- Holds the dust bag of a vacuum robot, so that a cleaner can hang in a new bag outside the machine and push it home blind.
- Datum: centre of the chamber's end wall, inner face. x runs to the mouth, u to the robot's rear, v up.
- Chamber, clear between the folds of its walls: 129 × 207 mm (u × v) at the mouth, x = 232; 122 × 200 at the end wall. The lid closes at x = 236.
- Air inlet: a 38 mm spigot at u = −14, v = 69, reaching x = 26. The bag's collar must slide onto it.
- Collar: neck 44 mm in diameter, with a groove 2.4 mm wide.
- A filter, 100 × 110 mm, centred at v = −39, has its face at x = 13. Air leaves the bag on all sides and must reach it.
- A full bag weighs 2 kg. 1,500 a year.

The collar's groove asks for a thin, stiff edge, so the drawer is one piece of 2 mm steel sheet, laser-cut, bent and powder-coated. It has a back, a floor and a low front.

The back stands at x = 16, clear of the filter. A slot 44.4 mm wide, open at the top, takes the neck, so the bag drops in from above. When the drawer is pushed home, this wall also pushes the collar onto the spigot.

To aim it, the back has wings 122 mm wide that run along the chamber's walls. The floor is only 92 mm wide and follows the slight slope of the folds on which it slides.

Air matters as much as support. Rows of 13 mm slots open the floor and the back in front of the filter. The front is 42 mm high, with a 60 × 18 mm hole for the fingers.

The model, in OpenSCAD:

```openscad
// Bag drawer. The bag's collar is hung in its slot outside the robot; pushing it home sets the collar on the spigot.
//
// Drawn where it stands in the robot: the brief's datum lies at x = -59, y = -16, z = 437; u runs along y, and v along z.

$fn = 96;
eps = 0.01;

WALL = 3;  // moulded covers
THIN = 2;
FOAM = 6;
FRAME_X = 170;  // outer face of the side frames
BIN_AT = [-16, 437];
BIN = [144, 222];
BIN_END = -62;
BIN_TAPER = 2.4;
FOLD = 3;
PRE_FILTER = [100, 110];
PLENUM = 7;
DRAWER_X = [BIN_END + WALL + PLENUM + FOAM + 3, FRAME_X + 2];
DRAWER_HALF = 46;
DRAWER_PLAY = 11;
BAG_NECK = 44;
INLET_AT = [-30, 506];
FAN_AT = [-16, 398];

// z of the folds on which the drawer lies; they fall toward the mouth.
function bin_floor(x) =
    let (share = (FRAME_X + 2 * WALL - x) / (FRAME_X + WALL - BIN_END))
    BIN_AT[1] - BIN[1] / 2 + FOLD + (WALL + BIN_TAPER * share) * sqrt(2);

x0 = DRAWER_X[0];
x1 = DRAWER_X[1];
y = INLET_AT[0];
z = INLET_AT[1];
floor_z = bin_floor(x1);
inner = x0 + THIN / 2;
outer = x1 - THIN / 2;
top = z + 14;
front_top = floor_z + 42;
slot = BAG_NECK / 2 + 0.2;

module oblong(u0, u1, v0, v1, r) {
    offset(r = r)
        translate([u0 + r, v0 + r])
            square([u1 - u0 - 2 * r, v1 - v0 - 2 * r]);
}

module centred(at, w, h, r) {
    oblong(at[0] - w / 2, at[0] + w / 2, at[1] - h / 2, at[1] + h / 2, r);
}

// An upright slot of overall length l and width w.
module slot_overall(l, w) {
    hull()
        for (s = [-1, 1])
            translate([0, s * (l - w) / 2])
                circle(d = w);
}

// A plate across the robot from x on; its profile's coordinates are y and z.
module station(x, depth) {
    translate([x, 0, 0])
        rotate([90, 0, 90])
            linear_extrude(depth)
                children();
}

// The space above the sheet's middle line, grown by half the sheet or shrunk by it, with bends of radius r.
module tray(grow, r) {
    offset(r = r)
        offset(delta = grow - r)
            polygon([
                [inner, top + 20],
                [inner, bin_floor(inner) + THIN / 2],
                [outer, bin_floor(outer) + THIN / 2],
                [outer, top + 20]
            ]);
}

// Bent sheet: back, floor and front; inside radius THIN.
module sheet() {
    difference() {
        tray(THIN / 2, 2 * THIN);
        tray(-THIN / 2, THIN);
        translate([x0 - 1, top])
            square([x1 - x0 + 2, 50]);
        translate([(x0 + x1) / 2, front_top])
            square([x1 - x0, top - front_top + 50]);
    }
}

module drawer_bed() {
    translate([(x0 + x1) / 2, BIN_AT[0], bin_floor((x0 + x1) / 2)])
        rotate([0, atan2(bin_floor(x0) - bin_floor(x1), x1 - x0), 0])
            children();
}

difference() {
    union() {
        translate([0, BIN_AT[0] + DRAWER_HALF, 0])
            rotate([90, 0, 0])
                linear_extrude(2 * DRAWER_HALF)
                    sheet();
        // its wings run along the walls
        station(x0, THIN)
            centred([BIN_AT[0], top - 30], BIN[0] - 2 * DRAWER_PLAY, 60, 6);
    }

    // slot for the bag's collar
    station(x0 - eps, THIN + 2 * eps)
        oblong(y - slot, y + slot, z - slot, top + 2 * slot, slot - 0.1);

    // grip in the front
    station(x1 - THIN - eps, THIN + 2 * eps)
        centred([BIN_AT[0], floor_z + 26], 60, 18, 8);

    // air slots in the back
    station(x0 - eps, THIN + 2 * eps)
        for (i = [0:3])
            translate([FAN_AT[0] + 20 * (i - 1.5), FAN_AT[1]])
                slot_overall(PRE_FILTER[1] - 10, 13);

    // air slots in the floor
    drawer_bed()
        for (i = [-4:4])
            translate([20 * i, 0, -2 * THIN])
                linear_extrude(4 * THIN)
                    slot_overall(2 * DRAWER_HALF - 20 + 10 - 10, 13);
}
```
